Two halves of a robot track's bed are bolted together on site, and this piece ends each half at the joint. Heights are from the floor, widths from the track's middle. It closes two 200 mm square beams, centred at ±460 and 800 high, and two 50 mm square ledges at ±325, whose tops are at 704. A 704 mm wide walkway lies on the ledges and must pass through. The left beam's inner side is taken by a rack. Nothing may stand above the beams' tops at 900. The nearest legs are 480 mm each side, and one rail carries 31 kN down or 9.6 kN up. The halves must go back in the same line after a rebuild. An earth wire crosses the joint. 80 a year.

The joint sees at most 31 × 0.96/4 = 7.4 kN m per beam. The beams are closed, so no nut can sit inside them, and rack and walkway fill the space between. The bolts therefore go below and outside.

The plate is a U, 20 mm thick, that passes under the walkway, with an ear 65 mm out from each beam. Each side has two M20 holes at 620 high and two in the ear. Sagging opens the joint at the bottom, where 7.4/0.28 = 26 kN meets two bolts of about 110 kN each.

It is laser-cut S235 with 5 mm of stock. Welding distorts it, so the joint face is milled and the holes drilled afterwards. A 16 mm dowel hole in each ear, 1,190 mm apart, is reamed through the bolted pair. Of the two M6 threads, one takes the earth lug; the other lets the same piece serve either half.

The model, in CadQuery:

```python
"""Splice flange. Bolts one section to the other. Its joint face, on z = 0, is milled square to the rails' seats on the beams after welding."""

import cadquery as cq

BEAM, BEAM_TOP = 200, 900
BEAM_WALL = 8
RAIL_X = 460  # rails and beams, from the middle
FLANGE_T = 20
FLANGE_BOLT_X = (390, 510)
FLANGE_BOLT_Z = 620
SPLICE_EAR, SPLICE_BOLT_OFF, SPLICE_BOLT_PITCH = 65, 35, 140  # an ear outside each beam
CROSS = 100
LEDGE = 50
PIN_GRIP = 0.03
WALK_T = 6
WALK_TOP = 710
BEAM_Z = BEAM_TOP - BEAM / 2
BEAM_IN, BEAM_OUT = RAIL_X - BEAM / 2, RAIL_X + BEAM / 2
WALK_Z = WALK_TOP - WALK_T
CROSS_TOP_Z = WALK_Z - LEDGE - CROSS / 2
FLANGE_Z = CROSS_TOP_Z - CROSS / 2
SIDES = (-1, 1)
CLEARANCE = {4: 4.5, 5: 5.5, 6: 6.6, 8: 9, 10: 11, 12: 13.5, 16: 17.5, 20: 22}


def row(count, pitch, middle=0):
    return [middle + (k - (count - 1) / 2) * pitch for k in range(count)]


def flange_outline():
    """Closes both beams and passes under the walkway. Its y is the height above the floor."""
    return (
        cq.Sketch()
        .push([(0, (FLANGE_Z + BEAM_TOP) / 2)])
        .rect(2 * BEAM_OUT, BEAM_TOP - FLANGE_Z)
        .reset()
        .vertices()
        .fillet(2 * BEAM_WALL)
        .reset()
        .push([(0, WALK_Z + BEAM / 2)])
        .rect(2 * BEAM_IN, BEAM, mode="s")
        .reset()
    )


BOND_X, BOND_Z = 240, FLANGE_Z + 40  # earth screws, on masked spots
SPLICE_BOLT_AT = [(s * x, z) for s in SIDES for x, z in (*((x, FLANGE_BOLT_Z) for x in FLANGE_BOLT_X), *((BEAM_OUT + SPLICE_BOLT_OFF, z) for z in row(2, SPLICE_BOLT_PITCH, BEAM_Z)))]
SPLICE_PIN_AT = [(s * (BEAM_OUT + SPLICE_BOLT_OFF), BEAM_Z) for s in SIDES]

EAR_END = BEAM_OUT + SPLICE_EAR
ears = (
    cq.Workplane("XY")
    .pushPoints([(s * (RAIL_X + EAR_END) / 2, BEAM_Z) for s in SIDES])
    .rect(EAR_END - RAIL_X, BEAM)
    .extrude(FLANGE_T)
    .edges("|Z")
    .fillet(20)
)

flange = (
    cq.Workplane("XY")
    .placeSketch(flange_outline())
    .extrude(FLANGE_T)
    .union(ears)
    .pushPoints(SPLICE_BOLT_AT)
    .circle(CLEARANCE[20] / 2)
    .cutThruAll()
    .pushPoints(SPLICE_PIN_AT)
    .circle((16 - PIN_GRIP) / 2)
    .cutThruAll()
    .pushPoints([(s * BOND_X, BOND_Z) for s in SIDES])
    .circle(6 / 2)
    .cutThruAll()
)

result = flange
```
